Two of these link a battery holder to the circuit board above it, in each of 50,000 toy robots a year. Height datum is the board's underside; sideways, measure from the tip of the holder's contact stud.

The stud's centre is 18.5 mm below the board. The holder slides in from below, so the stud wipes upwards along your part. Behind it is a plastic wall, 2.1 mm away at 6.5 mm below the board and 2.4 mm away at 30 mm below. The board is 1.0 mm thick, with a 1.3 mm solder hole 0.1 mm behind the stud's tip. On the way down your part passes a slot 3.4 mm deep and 7.0 mm wide.

It carries up to 0.75 A. Aim for about 3 N on the stud, and keep it up over many battery changes.

A bow spring suits a stud that arrives from below. Both its feet lie on the wall, 23.4 mm apart, and the crest stands at the stud's height. The lower leg is a gentle ramp that the stud rides up.

The strip is phosphor bronze, 0.20 mm thick and 6.4 mm wide, which passes the 7.0 mm slot. It is formed with the crest 1 mm further out than it sits when fitted. As a beam on two feet it would press with only 48EI/L³ × 1 mm = 1.8 N. But the soldered tail holds it too, 6.8 mm of strip above the upper foot, and stiffens it to about 85EI/L³. So it presses with 3.1 N. The bending stress is about 300 MPa, within what spring-hard bronze bears again and again. A 0.25 mm strip looks right on two feet alone, at 3.4 N, but with its tail soldered it would press with 6.1 N, twice the aim, at about 380 MPa.

At the top the strip narrows to a tail 1.0 mm wide and 1.8 mm long. It goes through the solder hole and shows 0.8 mm above the board; the shoulders beside it stop at the board's underside.

It is blanked along the grain, so the bends cross it and don't crack, and formed with 1 mm inner radii. Nickel plating keeps the wiping face clean.

The part in build123d (millimetres):

```python
"""Cell contact. A bow spring with both feet on the bay's wall; the holder's stud wipes up to its crest. The tail is soldered into the board."""

import math
from build123d import *

DRAFT = 0.6
SIDES = (-1, 1)
DOOR_H = 4.8
DOOR_T = 2.4
CASE_W = 65.6
CASE_L = 57.4
CASE_H = 28.9
CASE_WALL = 1.5
HOLDER = (57.0, 45.0, 29.6)
HOLDER_AT = (-2.4, CASE_L - CASE_WALL - 0.7 - HOLDER[1] / 2, DOOR_T - DOOR_H + HOLDER[2] / 2)  # the holder's middle, with z from the case's lower rim
POLE_H = 2.8
CONTACT_T = 0.2  # the soldered tail stiffens the bow: 0.25 would press with 6 N, not 3
CONTACT_W = 6.4
CONTACT_R = 1.0
CONTACT_TAIL_W = 1.0
CONTACT_TAIL_L = 1.8
CONTACT_X = HOLDER_AT[0] + HOLDER[0] / 2 + POLE_H + CONTACT_T / 2
CONTACT_KNEE_Z, CONTACT_FEET_Z = CASE_H + 0.6, (24.4, 1.0)
BOARD_LIFT = 2.0
UP = (Align.CENTER, Align.CENTER, Align.MIN)
CUT = Mode.SUBTRACT


def bay_wall_x(z):
    return CASE_W / 2 - CASE_WALL - z * math.tan(math.radians(DRAFT))


def contact_line():
    """The middle of the strip as fitted, with x toward the wall from the solder hole's middle, 0.1 behind the stud's tip, and z from the board's underside: tail, knee, upper foot, crest, lower foot."""
    under = CASE_H + BOARD_LIFT
    upper, lower = ((bay_wall_x(z) - CONTACT_T / 2 - CONTACT_X, z - under) for z in CONTACT_FEET_Z)
    return [(0, CONTACT_TAIL_L), (0, CONTACT_KNEE_Z - under), upper, (0, HOLDER_AT[2] - under), lower]


with BuildPart() as p:
    with BuildSketch(Plane.XZ):
        with BuildLine():
            FilletPolyline(*contact_line(), radius=CONTACT_R + CONTACT_T / 2)
        trace(line_width=CONTACT_T)
    extrude(amount=CONTACT_W / 2, both=True)
    with Locations(*((0, way * (CONTACT_TAIL_W + CONTACT_W) / 2, 0) for way in SIDES)):
        Box(1, CONTACT_W, CONTACT_TAIL_L, align=UP, mode=CUT)

result = p.part
```
